Each front corner of the carrier shows an amber light through a slit in the 1.5 mm steel cover. I need the piece that brings the light from an LED strip out to the surface, one per corner, 400 a year.

Measured along the outer skin, the slit has 13 mm of straight, a corner of 85 mm radius through 77 degrees, then 1 mm of straight on the side: about 128 mm. It is 6.8 mm high. The strip is flexible, self-adhesive and 3 mm thick, and goes on the inside of your part. A stop-button housing begins 30 mm past the slit's end on the side. The part is fitted from inside the cover, must not be pushed in or fall out, and should look dark when the lamp is off.

A flat plate lit from its inner edge carries light round a corner without any bending, so I laser-cut the lens from 6 mm smoked acrylic. The laser leaves the edges clear, and it is the edges that take in and give out the light.

The outer edge follows the body's curve and fills the slit flush with the paint. It has 0.4 mm of play above and below and 2 mm at each end, for coating and for the cut of the slit.

Behind the steel the plate runs 15 mm further at both ends. These ears bear on the inside of the cover, are bonded there, and keep the lens from coming out. They stay clear of the button housing.

The plate is 12 mm deep from the skin, with an inner edge parallel to the outer one, so the LED strip sticks along it at an even distance. Turned over, the same piece fits the other corner.

The model, in FreeCAD:

```python
"""Corner lens. A light guide whose edge fills the slit; its ears are bonded inside the cover.

Drawn in its place at the right front corner: x and y start from the middle of the carrier's body, z from the middle of the plate's thickness.
The front is toward -x, the right toward +y.
"""

import FreeCAD as App
import Part
from FreeCAD import Vector
from math import cos, radians, sin

SHEET = 1.5
BODY_L, BODY_W = 1310, 600
END_FLAT = 100  # a flat in the bowed end seats the panel units
END_R, END_BOW, CORNER_R = 750, 13, 85
END_LINK = ((BODY_W - END_FLAT) / 2 - CORNER_R - (END_R - CORNER_R) * sin(radians(END_BOW))) / cos(radians(END_BOW))
CORNER_X = BODY_L / 2 - END_R + (END_R - CORNER_R) * cos(radians(END_BOW)) - END_LINK * sin(radians(END_BOW))
LAMP_START = 3
LAMP_END = 1
LENS_T = 6
LENS_DEPTH = 12


def ray_at(angle):
    """The direction that is turned by angle from the front toward the right."""
    return Vector(-cos(radians(angle)), sin(radians(angle)), 0)


def plan(inset=0):
    """The right front quarter of the body's outline, drawn in by inset, as thick as the lens."""
    end, side = BODY_L / 2 - inset, BODY_W / 2 - inset
    bow_centre = Vector(END_R - BODY_L / 2, END_FLAT / 2, 0)
    corner_centre = Vector(-CORNER_X, BODY_W / 2 - CORNER_R, 0)
    flat_end, bow_mid, bow_end = [bow_centre + ray_at(a) * (END_R - inset) for a in (0, END_BOW / 2, END_BOW)]
    link_end, corner_mid, corner_end = [
        corner_centre + ray_at(a) * (CORNER_R - inset) for a in (END_BOW, (END_BOW + 90) / 2, 90)
    ]
    bow = Part.Arc(flat_end, bow_mid, bow_end).toShape()
    link = Part.LineSegment(bow_end, link_end).toShape()
    corner = Part.Arc(link_end, corner_mid, corner_end).toShape()
    rest = Part.makePolygon([corner_end, Vector(0, side, 0), Vector(0, 0, 0), Vector(-end, 0, 0), flat_end])
    outline = Part.Wire([bow, link, corner] + rest.Edges)
    return Part.Face(outline).extrude(Vector(0, 0, LENS_T))


def band(inset, thickness):
    """A wall in plan, along the right front quarter of the body."""
    return plan(inset).cut(plan(inset + thickness))


def lamp_sector(more=0):
    """The stretch of the right front corner that a lamp slit takes, longer by more at each end."""
    ray = ray_at(END_BOW)
    centre = Vector(END_R - BODY_L / 2, END_FLAT / 2, 0) + Vector(ray.y, -ray.x, 0) * (LAMP_START - more)
    stop = more - CORNER_X + LAMP_END
    start = centre + ray * (END_R - 30)
    sector = Part.makePolygon([
        start,
        Vector(stop, BODY_W / 2 - 40, 0),
        Vector(stop, BODY_W, 0),
        Vector(-BODY_L, BODY_W, 0),
        centre + ray * (END_R + 40),
        start,
    ])
    return Part.Face(sector).extrude(Vector(0, 0, LENS_T))


lens = band(0, LENS_DEPTH).common(lamp_sector(-2))
lens = lens.fuse(band(SHEET, LENS_DEPTH - SHEET).common(lamp_sector(15))).removeSplitter()

result = lens.translated(Vector(0, 0, -LENS_T / 2))
Part.show(result)
```
